A gripper's finger slides 2 mm on two rows of four 1.5 mm balls, which roll half as far, in a channel 5 mm wide; 20,000 are made a year. Take the ball line as datum, the rows 2.25 mm either side of the mid-plane: the channel's floor is 1.35 mm behind, its front edge 1.15 mm ahead, and a lever tip 1.6 mm across and 1.2 mm thick drives the finger from 0.45 to 0.6 mm behind, 4.35 mm from the gripper's centre when closed. Jaws sit on a 4 mm square end whose inner face is then 4 mm from that centre and whose tip is 15.65 mm ahead, with M2 screws along the travel 2.5 and 7.5 mm from the tip. Plates 0.5 mm thick, with M1.4 screws on the mid-plane 0.6 mm ahead and a straight edge 0.73 mm behind, close the rows at both ends, 0.2 mm short of the centre, and 9 N acts along the travel 21.2 mm ahead.

Hard ball tracks and a shape with a foot, a post and a blind socket point to metal injection moulding in 420. Tracks and socket are broached and the part is hardened. The post is then ground to 4 mm, because it locates the jaws.

The foot is 7.3 mm long, from the inner plate to flush with the post's outer face, since its length carries the overhang. Four balls take 6.0 mm and leave 1.3 mm for 1 mm of rolling. The tracks are gothic arches of 0.8 mm radius. A ledge 0.4 mm high at each end keeps the closing plate from turning with its screw.

The lever's socket is 1.64 × 1.8 mm and 2 mm deep, in the middle of the foot. A raised shoulder leaves about 2.1 mm of metal over most of it.

Between shoulder and post a 3.1 mm neck lets the grinding wheel run out. At 9 N it bends with 9 × 18.2 = 164 N·mm, or 43 MPa.

The model, in CadQuery:

```python
"""Finger. Z runs ahead from the foot's rear face, 1.15 mm behind the ball line; X runs outward along the travel from the post's middle.

BODY_LEN, BALL_Z, FOOT_Z and LENGTH count from the gripper's rear face.
"""

import math
import cadquery as cq

BODY_LEN = 22.0
SADDLE_DEPTH = 4.2
FLOOR_T = 1.6
CHANNEL_Z = SADDLE_DEPTH + FLOOR_T
BALL_D = 1.5
BALL_Y, BALL_Z = 2.25, 29.15
TRACK_R, CONTACT_ANGLE = 0.8, 45.0
GAP_CLOSED = 8.0
LENGTH = 44.8
POST, POST_EDGE_R, POST_CHAMFER = 4.0, 0.25, 0.2  # 4 +0/-0.05 locates the user's jaws
POST_X = (GAP_CLOSED + POST) / 2
FOOT_GAP, FOOT_H = 0.2, 3.1
FOOT_Z = BODY_LEN + CHANNEL_Z + FOOT_GAP
SHOULDER_W, SHOULDER_H, SHOULDER_R, SHOULDER_SLOPE = 4.4, 1.0, 0.4, 15.0
NECK, NECK_R, NECK_LEN = 3.1, 1.1, 1.2
NECK_Z = FOOT_H + SHOULDER_H
POST_Z, FINGER_LEN = NECK_Z + NECK_LEN, LENGTH - FOOT_Z
JAW_D = 2.0
JAW_FIRST = 2.5
JAW_SPACING = 5.0
JAW_SINK = 2.8
JAW_HOLES = [FINGER_LEN - JAW_FIRST, FINGER_LEN - JAW_FIRST - JAW_SPACING]
SOCKET_W, SOCKET_DEPTH, SOCKET_R, SOCKET_CHAMFER = 1.8, 2.0, 0.2, 0.15
STOPPER_T = 0.5
STOPPER_HOLE_Z = 1.75
STOPPER_GAP = 0.4  # between the inner stoppers when the fingers are closed
LEDGE = 0.4
FOOT_LEN = POST_X + POST / 2 - STOPPER_T - STOPPER_GAP / 2
FOOT_OUT, FOOT_IN = POST / 2, POST / 2 - FOOT_LEN
STOPPER_THREAD, STOPPER_DRILL = 2.0, 2.9  # drilled through into the socket, beyond where the lever bears
OUTER_SCREW = (1.4, 0.3, 2.0, 2.5, 0.5)
TIP_D = 1.6
LEVER_PLAY = 0.04  # between the lever's tip and the socket, which are hardened at size; the grip takes it up to one side
SOCKET_LEN = TIP_D + LEVER_PLAY
TIP_X = POST_X + (FOOT_OUT + FOOT_IN) / 2
SOCKET_X = TIP_X - POST_X
FROM_BASE = (True, True, False)


def tracks(z, stock):
    """The room round both ball rows, along X: two facing gothic arches, each flank an arc about a centre beyond the ball's."""
    radius, shift = TRACK_R - stock, TRACK_R - BALL_D / 2
    across = shift * math.cos(math.radians(CONTACT_ANGLE))
    up = shift * math.sin(math.radians(CONTACT_ANGLE))
    tip = math.sqrt(radius**2 - up**2) - across
    mid_y = (radius - shift) * math.cos(math.radians(CONTACT_ANGLE))
    mid_z = (radius - shift) * math.sin(math.radians(CONTACT_ANGLE))
    row = (
        cq.Workplane("YZ", origin=(0, BALL_Y, z))
        .moveTo(tip, 0)
        .threePointArc((mid_y, mid_z), (0, tip))
        .threePointArc((-mid_y, mid_z), (-tip, 0))
        .threePointArc((-mid_y, -mid_z), (0, -tip))
        .threePointArc((mid_y, -mid_z), (tip, 0))
        .close()
        .extrude(FOOT_LEN, both=True)
    )
    return row.mirror("XZ", union=True)


def finger_blank(stock=0.0):
    """Foot, neck and post without the tapped holes; stock stays on the post for grinding, and in tracks and socket for broaching."""
    step = FOOT_OUT - SHOULDER_W
    root = step - SHOULDER_H * math.tan(math.radians(SHOULDER_SLOPE))
    foot = (
        cq.Workplane("XZ")
        .polyline([(FOOT_IN, 0), (FOOT_OUT, 0), (FOOT_OUT, NECK_Z), (step, NECK_Z), (root, FOOT_H), (FOOT_IN, FOOT_H)])
        .close()
        .extrude(POST / 2, both=True)
        .edges(cq.selectors.NearestToPointSelector((root, 0, FOOT_H)))
        .fillet(SHOULDER_R)
        .edges("|Y and (>Z or <X) and (not <Z)")
        .fillet(POST_EDGE_R)
    )
    ledge = cq.Workplane(origin=(SOCKET_X, 0, 0)).box(FOOT_LEN + 2 * LEDGE, POST, LEDGE, centered=FROM_BASE)
    neck = (
        cq.Workplane(origin=(0, 0, NECK_Z))
        .box(NECK, NECK, NECK_LEN, centered=FROM_BASE)
        .edges("|Z")
        .fillet(NECK_R)
    )
    post = (
        cq.Workplane(origin=(0, 0, POST_Z))
        .box(POST + 2 * stock, POST + 2 * stock, FINGER_LEN + stock - POST_Z, centered=FROM_BASE)
        .edges("|Z")
        .fillet(POST_EDGE_R + 2 * stock)
        .faces(">Z")
        .edges()
        .chamfer(POST_CHAMFER + 2 * stock)
    )
    socket = (
        cq.Workplane(origin=(SOCKET_X, 0, 0))
        .box(SOCKET_LEN - 2 * stock, SOCKET_W - 2 * stock, SOCKET_DEPTH, centered=FROM_BASE)
        .edges("|Z")
        .fillet(SOCKET_R)
    )
    socket_mouth = cq.selectors.BoxSelector(
        (SOCKET_X - SOCKET_LEN, -SOCKET_W, -SOCKET_CHAMFER),
        (SOCKET_X + SOCKET_LEN, SOCKET_W, SOCKET_CHAMFER),
    )
    return (
        foot.union(ledge)
        .union(neck)
        .union(post)
        .cut(tracks(BALL_Z - FOOT_Z, stock))
        .cut(socket)
        .faces("<Z")
        .edges(socket_mouth)
        .chamfer(SOCKET_CHAMFER)
    )


thread, pitch = OUTER_SCREW[:2]
finger = finger_blank()
for way, foot_end in ((1, FOOT_OUT), (-1, FOOT_IN)):
    post_side = cq.Workplane(cq.Plane((way * POST / 2, 0, 0), (0, way, 0), (way, 0, 0)))
    foot_side = cq.Workplane(cq.Plane((foot_end, 0, STOPPER_HOLE_Z), (0, way, 0), (way, 0, 0)))
    finger = (
        finger.copyWorkplane(post_side)
        .pushPoints([(0, z) for z in JAW_HOLES])
        .cskHole(JAW_D, JAW_SINK, 90, depth=POST)
    )
    finger = finger.copyWorkplane(foot_side).pushPoints([(0, 0)]).hole(thread, STOPPER_THREAD)
    finger = finger.copyWorkplane(foot_side).pushPoints([(0, 0)]).hole(thread - pitch, STOPPER_DRILL)

result = finger
```
